Inside an emergency stop, this slide turns the push of the head into a snap action. Heights are from the panel's face, at rest.

- Head's shaft: 8 mm, end at 9.4. It moves down 6 mm and must meet the striker rigidly after 2.8 mm.
- Spring: 6.3 mm wide, 10.5 mm long as fitted, from the shaft's end down to the striker.
- Stem: 4.9 mm, fixed to the shaft. Its flange, 8 mm with flats 6 mm apart, lies from −2.4 to −3.7; it lifts and turns the striker.
- Guide bore: 10.7 mm, from 2 down to −6.
- Two opposed catches, 5.9 mm wide, noses at radius 5.3 from height 6 to 7.1, with 35° ramps above; they retreat 1.5 mm against springs, which push the noses in once the striker's top is below them: to radius 5.1, where the catches' feet meet the lips, and to 4.65 when the lips are turned away. Crest at 2 mm of travel, caught at 4.4 mm, freed within a 70° turn.
- Switch pusher below, touching at −6.5; ceiling at 10.4.

About 20 N; greased and dry; 20,000 a year.

It slides on nylon every time the stop is struck, so it is acetal, moulded with the gates off the sliding faces.

The outside is 10.6 mm round and carries two lips at 6.6 mm radius, 1.3 mm proud. They are ramped 35° below to match the catches and square above to hold. Their crest lies at 9.1, which is 2 mm above the noses. Their top lies at 10.4 and drops behind the noses at 4.4 mm.

The lips are only 5 mm wide. With the noses stopped at radius 5.7, the corner of a catch's nose lies 6.4 mm from the axis, 27° from the catch's middle; a lip reaches 23° from its own middle there. They part after about 50° plus play, inside 70°.

The catches as drawn have no such stop, so the turn does not yet free the striker. Once it is down, the noses spring in to 5.1, where the catches' feet meet the lips, and on to 4.65 as the lips turn away. There they lie 0.6 mm over its round top and still hold it down. The stop at 5.7 must be there before any of these parts is made, and the designers of the catches and the body are asked for it: a rib 1 mm deep under the back of each catch, which meets the end of a slot in the body's floor. That clears the round by 0.4 mm and still holds 0.9 mm of each lip. The lips then meet the ramps 0.7 mm down, and the crest stays at 2 mm.

The bore is stepped. The shaft lands on a ledge at 6.6, after 2.8 mm. The spring stands on a floor at −1.1. From below, a recess with two flats takes the stem's flange, so the striker turns with the head.

The model, in build123d:

```python
"""Striker."""

from contextlib import contextmanager
from math import radians, tan
from build123d import *

DRAFT = 0.6
PLAY = 0.15
LOST = 2.8
CREST = 2
LATCH = 4.4
CATCH_Z = 6
NOSE_H = 1.1
RAMP = 35
STRIKER_R, STRIKER_FOOT, STRIKER_FLOOR, STRIKER_TOP = 5.3, -6.5, -1.1, CATCH_Z + LATCH
LIP_R = 6.6
LIP_W = 5
LIP_Z = CATCH_Z + NOSE_H + CREST
SHAFT_R = 4
SHAFT_END = 9.4
STEM_R = 2.45
STEM_FLATS = 6
STEM_FLANGE = -2.4
CUT, KEEP = Mode.SUBTRACT, Mode.INTERSECT


@contextmanager
def drafted(z0, z1, mode=Mode.ADD, angle=DRAFT, plane=Plane.XY):
    """A sketch at height z0, extruded to z1 and narrowing on the way by the draft angle."""
    base = plane.offset(z0)
    with BuildSketch(base) as sketch:
        yield sketch
    solids = [Solid.extrude(face, base.z_dir * (z1 - z0)) for face in sketch.sketch.faces()]
    if angle:
        solids = [s.draft(s.faces().filter_by(base, reverse=True), base, angle if z1 > z0 else -angle) for s in solids]
    add(solids, mode=mode)


@contextmanager
def turned(mode=Mode.ADD):
    """A sketch in radius and height, revolved about z."""
    with BuildSketch(Plane.XZ) as sketch:
        yield sketch
    revolve(sketch.sketch, Axis.Z, mode=mode)


def outline(*points):
    Polygon(*points, align=None)


def stem_flange(play=0):
    Circle(SHAFT_R + play)
    Rectangle(2 * STRIKER_R, STEM_FLATS + 2 * play, mode=KEEP)


with BuildPart() as p:
    with turned():  # two latching lips, ramped below and square above
        outline((0, LIP_Z - 0.7), (LIP_R - 0.7 * tan(radians(RAMP)), LIP_Z - 0.7), (LIP_R, LIP_Z), (LIP_R, STRIKER_TOP), (0, STRIKER_TOP))
    Box(20, LIP_W, 40, mode=KEEP)
    for end in (STRIKER_FOOT, STRIKER_TOP):
        with drafted(LIP_Z, end):
            Circle(STRIKER_R)
    # The bore's steps: the head's shaft lands on the first, the trigger spring stands on the second
    for r, floor in ((SHAFT_R + PLAY, SHAFT_END - LOST), (3.25, STRIKER_FLOOR), (STEM_R + 0.1, STEM_FLANGE)):
        with drafted(floor, STRIKER_TOP, CUT, -DRAFT):
            Circle(r)
    with drafted(STEM_FLANGE, STRIKER_FOOT, CUT, -DRAFT):
        stem_flange(0.1)

result = p.part
```
